The suction hose of a vacuum pump comes from above, but the cylinder's inlet pad faces 45° upwards. This part joins them and keeps the non-return valve in place. Datum: centre of the pad.
- Cylinder pad: four M6 tapped holes, 11 mm deep, at ±25 mm along the pump and ±26 mm along the slope. A 2 mm cord O-ring seals the joint.
- Hose fitting: female G1/2, vertical, its axis 11.5 mm outboard of the datum and its mouth 42.5 mm above it.
- Valve ring: stands on the pad, 43.8 mm in diameter and 10.9 mm high, with a 28 mm throat. A 2 mm cord O-ring lies on its ledge, 9.5 mm above the pad, and needs 25% squeeze.
- A 34 mm screen lies in the ring's top and must be held there.
- Inside: air, dust and oil film, down to 1 mbar. Users screw hose fittings in and out.
- 3,000 pieces a year.

Hose fittings will be screwed in and out for years, so the thread should be in something hard-wearing. Cast iron does that, holds vacuum, and can be sand cast with the neck already leaning on its flange.

The flange is 16 mm thick under the screw heads and about 64 × 68 mm. Its underside has a 44 mm recess, 11 mm deep. That leaves 0.1 mm above the valve ring and 1.5 mm above its ledge, so the 2 mm O-ring is squeezed by 25%. The floor of the recess also keeps the screen in. A groove from 48 to 54 mm diameter, outside the recess, takes the pad's O-ring.

Above the recess a 28 mm throat continues the valve's opening to 17 mm. The vertical 19 mm drilling breaks into the middle of its floor, so two straight cuts make the 45° turn without a core. The neck is 37 mm across, which leaves 8 mm of iron round the thread.

The part in FreeCAD (millimetres):

```python
"""Inlet flange.

x runs along the pump and z is up. The origin is on the rotor's axis, 53 mm behind the centre of the pad, which is PAD.
"""

import FreeCAD as App
import Part
from FreeCAD import Vector
import math

DRAFT, STOCK = 1.5, 2
GROOVE_W = 3
GROOVE_H = 1.5
CLEAR_M6 = 6.6
SUCTION_TAP = (20.955, 1.814, 17)  # ISO 228 G1/2
INLET_TILT, PAD_HEIGHT, INLET_W, INLET_L, INLET_T, BOLT_SPOT = 45, 53, 64, 68, 16, 12.5
TILT = App.Rotation(Vector(1, 0, 0), -INLET_TILT)
PAD = App.Placement(TILT.multVec(Vector(0, 0, PAD_HEIGHT)), TILT)
PAD_DIR = TILT.multVec(Vector(0, 0, 1))
INLET_SCREWS = [(u, v) for u in (-25, 25) for v in (-26, 26)]
NECK_D, NECK_Y, NECK_TOP, NECK_DRILL, NECK_DEPTH = 37, 49, 80, 19, 34
RECESS = 11
THROAT_D = 28
THROAT = 17
INLET_RING = 48
RECESS_D = 44
DOWN = Vector(0, 0, -1)


def bore(point, way, d, depth):
    """A flat-bottomed hole that goes that way from the point."""
    return Part.makeCylinder(d / 2, depth, point, way)


def drill(point, way, d, depth):
    """A hole that ends in a drill's point."""
    tip = Part.makeCone(d / 2, 0, d / 2 / math.tan(math.radians(70)), point + way * depth, way)
    return bore(point, way, d, depth).fuse(tip)


def ring_groove(point, way, inside, width=GROOVE_W, depth=GROOVE_H):
    return bore(point, way, inside + 2 * width, depth).cut(bore(point, way, inside, depth))


def above_pad(height):
    """The space above a height over the pad, in the pad's frame."""
    return Part.makeBox(100, 100, 100, Vector(-50, -50, height))


def flange_section(x):
    """The drafted flange's outline at x, in the pad's frame."""
    inset = abs(x) * math.tan(math.radians(DRAFT))
    side = INLET_L / 2 - inset
    low = -STOCK - 1 + inset
    high = INLET_T + 1.5 - inset
    return Part.makePolygon([
        Vector(x, -side, low),
        Vector(x, side, low),
        Vector(x, side, high),
        Vector(x, -side, high),
        Vector(x, -side, low),
    ])


def inlet_casting():
    neck_space = above_pad(INLET_T - 2)
    neck_space.Placement = PAD
    neck = Part.makeCylinder(NECK_D / 2, 60, Vector(0, NECK_Y, NECK_TOP), DOWN).common(neck_space)

    flange = Part.makeLoft([flange_section(x) for x in (-INLET_W / 2, 0, INLET_W / 2)], True, True)
    corners = [e for e in flange.Edges if abs(e.CenterOfMass.x) > INLET_W / 2 - 1 and e.Length < INLET_L / 2]
    flange = flange.makeFillet(4, corners).common(above_pad(0))
    flange.Placement = PAD

    casting = neck.fuse(flange).removeSplitter()
    # the joint between neck and flange
    joint = [
        e for e in casting.Edges
        if all(
            abs(math.hypot(v.X, v.Y - NECK_Y) - NECK_D / 2) < 0.01 and v.Z < NECK_TOP - 1
            for v in e.Vertexes
        )
    ]
    return casting.makeFillet(2, joint)


neck_top = Vector(0, NECK_Y, NECK_TOP)
cuts = [
    bore(PAD.Base, PAD_DIR, RECESS_D, RECESS),
    bore(PAD.Base, PAD_DIR, THROAT_D, THROAT),
    ring_groove(PAD.Base, PAD_DIR, INLET_RING),
    drill(neck_top, DOWN, NECK_DRILL, NECK_DEPTH),
    bore(neck_top, DOWN, SUCTION_TAP[0], SUCTION_TAP[2]),
]
for u, v in INLET_SCREWS:
    cuts.append(bore(PAD.multVec(Vector(u, v, 0)), PAD_DIR, CLEAR_M6, INLET_T))
    cuts.append(bore(PAD.multVec(Vector(u, v, INLET_T)), PAD_DIR, BOLT_SPOT, 3))

flange = inlet_casting()
for tool in cuts:
    flange = flange.cut(tool)

result = flange.removeSplitter()
Part.show(result)
```
